Output shaft of a micro steering servo. Heights z are from the case's underside.

1. Horn: 25-groove spline, Ø4.9 over Ø4.3, 70° grooves, ending at z 31.1; case top at 27.8. Countersunk M2.5 screw.
2. Ball bearings: 6 mm bore, z 24.1 to 26.6; 2 mm bore, z 14.65 to 17.15, with a 0.3 shim on top.
3. Driven 4:1 by a 9-tooth pinion: module 0.3, 25°, shift +0.45, axis 6.4 away, teeth free from z 20.25 to 24.05.
4. Works over ±63°. Must stop at ±75° on a case ledge, z 19 to 21.5, outside radius 3.45, its faces 159.3° either side of the pinion.
5. A loose gear, bore 2.38, turns on it from z 17.5 to 20.35.
6. Potentiometer rotor: 2 mm D-hole, flat 0.5 off axis, on the pinion's side at mid-travel, z 11.4 to 14.1.
7. O-ring, 5 mm bore, near z 27.2.
8. Stall 0.83 N·m, link pull 68 N. 3,000 a year.

Torque enters at the teeth and leaves at the spline, so I make both in one piece of 16MnCr5: turned, milled, spline shaped, teeth hobbed, hardened, journals ground. At the spline's root, round the M2.5 thread, 0.83 N·m gives about 60 MPa in shear. Grooves that ended dead against the 5 mm land at z 27.6 would leave the cutter no run-out, and couldn't be shaped. So a neck of Ø4.2, just below the grooves' floor, parts the two from z 27.6 to 28.6, clear of the horn, which reaches down to z 28.8; the shear in the neck is about 65 MPa.

The ratio asks for 36 teeth. With the pinion's 9 they would want 6.75 mm between axes, so a shift of −1.45 brings them to 6.4. The face is 3.6 mm, nearly all the pinion offers. Over ±63° only part of the rim meshes; I keep 17 teeth and mill the rest away. The rim's two ends are then the stop faces. Beside the ledge the hub shrinks to 4.6 mm, so that the R1.3 fillets at the foot of the stop faces end inside radius 3.45.

A 6.6 mm collar bears on the upper inner ring. The seal's land is 5 mm. Below the wheel the tail is 2.35 mm for the loose gear, then steps to 1.995 mm at z 17.5, 0.05 above the shim. A flat at its end turns the potentiometer.

The model, in build123d:

```python
"""Output gear. Wheel, journals and spline in one piece; z = 0 is the underside of the wheel."""

import math
from typing import NamedTuple
from build123d import *

PRESS = 0.01
SLIP = 0.01
LEAD_IN, FINE_LEAD_IN = 0.3, 0.15  # chamfers at the ends of the upper journal and the tail; fillet where the tail meets the wheel
ROOF = 24.1


class Bearing(NamedTuple):
    bore: float
    outside: float
    width: float
    wall: float  # of each ring
    low: float  # level of its lower face

    @property
    def high(self):
        return self.low + self.width

    @property
    def seat(self):
        return self.outside - PRESS

    @property
    def journal(self):
        return self.bore - SLIP / 2


UPPER_BEARING = Bearing(6, 10, 2.5, 0.6, ROOF)
LOWER_BEARING = Bearing(2, 7, 2.5, 0.8, 14.65)
SHIM_T = 0.3
SEAL_D = 5


class Gear(NamedTuple):
    teeth: int
    shift: float
    tip: float  # outside diameter
    low: float  # levels of its two faces
    high: float
    backlash: float = 0.01  # comes off each tooth's thickness

    @property
    def root(self):
        return MODULE * (self.teeth - 2.5 + 2 * self.shift)

    @property
    def width(self):
        return self.high - self.low


MODULE, PRESSURE_ANGLE = 0.3, 25
OUTPUT_WHEEL = Gear(36, -1.45, 10.36, 20.4, 24, 0.005)
SPLINE_TEETH, SPLINE_D, SPLINE_ROOT, SPLINE_GROOVE, SPLINE_LOW, SPLINE_TOP = 25, 4.9, 4.3, 70, 28.6, 31.1  # 25T micro servo spline
NECK_D, NECK_LOW = 4.2, 27.6  # run-out for the spline's cutter, up to SPLINE_LOW
END_PLAY = 0.05
SECTOR_TEETH, SECTOR_Z, SECTOR_ROOT_R, SECTOR_HUB_D, SHOULDER_D = 17, 21.7, 1.3, 4.6, 6.6
TAIL_END, TAIL_FLAT, TAIL_FLAT_L, TAIL_RUNNING_D = 11.6, 0.5, 2.7, 2.35
TAIL_SHOULDER = LOWER_BEARING.high + SHIM_T + END_PLAY
SHAFT_THREAD, SHAFT_PITCH, SHAFT_SINK, SPLINE_CHAMFER = 2.5, 0.45, 2.9, 0.3
SHAFT_TAPPED, SHAFT_DRILLED = 5, 6
ON = (Align.CENTER, Align.CENTER, Align.MIN)
UNDER = (Align.CENTER, Align.CENTER, Align.MAX)


def level(z):
    return Plane.XY.offset(z)


def polar(radius, angle):
    return radius * math.cos(angle), radius * math.sin(angle)


def corners_at(sketch, test):
    return [v for v in sketch.vertices() if test(v)]


def rims(part, z, radius):
    """The round edges of one radius at one height."""
    return [e for e in part.edges().filter_by(GeomType.CIRCLE) if abs(e.radius - radius) < 1e-4 and abs(e.arc_center.Z - z) < 1e-4]


def sector_end():
    """The angle at which the rim ends, at the root of the sector's last tooth."""
    return math.pi * (SECTOR_TEETH - 1) / OUTPUT_WHEEL.teeth + half_tooth(OUTPUT_WHEEL, OUTPUT_WHEEL.root / 2)


def half_tooth(gear, radius):
    """Half the angle that a hobbed tooth takes up at this radius: the fillet that the hob's corner leaves, and the involute above it."""
    involute = lambda a: math.tan(a) - a
    alpha, pitch, root = math.radians(PRESSURE_ANGLE), MODULE * gear.teeth / 2, gear.root / 2
    roll = math.sqrt(max(radius ** 2 - root ** 2, 0))
    if roll * math.tan(alpha) < pitch - root:
        corner = MODULE * (math.pi / 4 - 1.25 * math.tan(alpha)) + gear.backlash / 2
        return math.pi / gear.teeth + (roll - corner) / pitch - math.atan(roll / root)
    thickness = MODULE * (math.pi / 2 + 2 * gear.shift * math.tan(alpha)) - gear.backlash
    return thickness / (2 * pitch) + involute(alpha) - involute(math.acos(pitch * math.cos(alpha) / radius))


def gear_outline(gear):
    """Hobbed teeth, the first on +x."""
    root, tip = gear.root / 2, gear.tip / 2
    radii = [root + (tip - root) * (k / 8) ** 2 for k in range(9)]
    step = 2 * math.pi / gear.teeth
    with BuildSketch() as sketch:
        with BuildLine():
            for k in range(gear.teeth):
                rise, fall = ([polar(r, k * step + side * half_tooth(gear, r)) for r in radii] for side in (-1, 1))
                Spline(rise)
                RadiusArc(rise[-1], fall[-1], -tip)
                Spline(fall[::-1])
                RadiusArc(fall[0], polar(root, (k + 1) * step - half_tooth(gear, root)), -root)
        make_face()
    return sketch.sketch


def spline_corners(root, tip, play=0):
    """The spline's vee grooves between two diameters, the first on +x."""
    half = math.radians(SPLINE_GROOVE / 2)
    flank = [(d / 2, half - math.asin((SPLINE_ROOT * math.sin(half) + 2 * play) / d)) for d in (root, tip)]
    groove = [(r, -a) for r, a in flank[::-1]] + flank[flank[0][1] < 1e-9:]
    return [polar(r, 2 * math.pi * k / SPLINE_TEETH + a) for k in range(SPLINE_TEETH) for r, a in groove]


def sector_outline(hub):
    """What is left of the output wheel round a hub of this diameter; its two ends are the stop faces."""
    reach = OUTPUT_WHEEL.tip / 2 + 0.2
    x, y = polar(reach, sector_end())
    with BuildSketch() as sketch:
        with BuildLine():
            Polyline((x, y), (0, 0), (x, -y))
            ThreePointArc((x, -y), (reach, 0), (x, y))
        make_face()
        Circle(hub / 2)
        fillet(corners_at(sketch, lambda v: v.X > 0 and abs(math.hypot(v.X, v.Y) - hub / 2) < 1e-6), SECTOR_ROOT_R)
    return sketch.sketch


z = lambda height: height - OUTPUT_WHEEL.low
top, tail = z(SPLINE_TOP), z(TAIL_END)
with BuildPart() as part:
    extrude(gear_outline(OUTPUT_WHEEL), OUTPUT_WHEEL.width, dir=(0, 0, 1))
    # The teeth that never mesh are cut away, and further in beside the stop ledge
    for hub, height in ((SHOULDER_D, OUTPUT_WHEEL.width), (SECTOR_HUB_D, z(SECTOR_Z))):
        with BuildSketch():
            Circle(OUTPUT_WHEEL.tip)
            add(sector_outline(hub), mode=Mode.SUBTRACT)
        extrude(amount=height, mode=Mode.SUBTRACT)
    # Collar, journal, the seal's land and the neck under the spline
    with Locations((0, 0, OUTPUT_WHEEL.width)):
        for d, height in ((SHOULDER_D, UPPER_BEARING.low), (UPPER_BEARING.journal, UPPER_BEARING.high), (SEAL_D, NECK_LOW), (NECK_D, SPLINE_LOW)):
            Cylinder(d / 2, height - OUTPUT_WHEEL.high, align=ON)
    chamfer(rims(part, z(UPPER_BEARING.high), UPPER_BEARING.journal / 2), LEAD_IN)
    with BuildSketch(level(z(SPLINE_LOW))):
        Polygon(*spline_corners(SPLINE_ROOT, SPLINE_D), align=None)
    extrude(amount=SPLINE_TOP - SPLINE_LOW)
    with BuildSketch(Plane.XZ):
        Polygon((SPLINE_D / 2 - SPLINE_CHAMFER, top), (SPLINE_D / 2 + SPLINE_CHAMFER, top - 2 * SPLINE_CHAMFER), (SPLINE_D / 2 + SPLINE_CHAMFER, top), align=None)
    revolve(axis=Axis.Z, mode=Mode.SUBTRACT)
    with Locations((0, 0, top)):
        CounterSinkHole(SHAFT_THREAD / 2, SHAFT_SINK / 2, SHAFT_TAPPED, counter_sink_angle=90)
        Cylinder((SHAFT_THREAD - SHAFT_PITCH) / 2, SHAFT_DRILLED, align=UNDER, mode=Mode.SUBTRACT)
    # Tail through the loose gear, with a shoulder just above the shim and a flat for the potentiometer
    Cylinder(TAIL_RUNNING_D / 2, -z(TAIL_SHOULDER), align=UNDER)
    fillet(rims(part, 0, TAIL_RUNNING_D / 2), FINE_LEAD_IN)
    Cylinder(LOWER_BEARING.journal / 2, -tail, align=UNDER)
    chamfer(part.edges().group_by(Axis.Z)[0], LEAD_IN)
    with Locations((TAIL_FLAT, 0, tail)):
        Box(LOWER_BEARING.bore, LOWER_BEARING.bore, TAIL_FLAT_L, align=(Align.MIN, Align.CENTER, Align.MIN), mode=Mode.SUBTRACT)

result = part.part
```
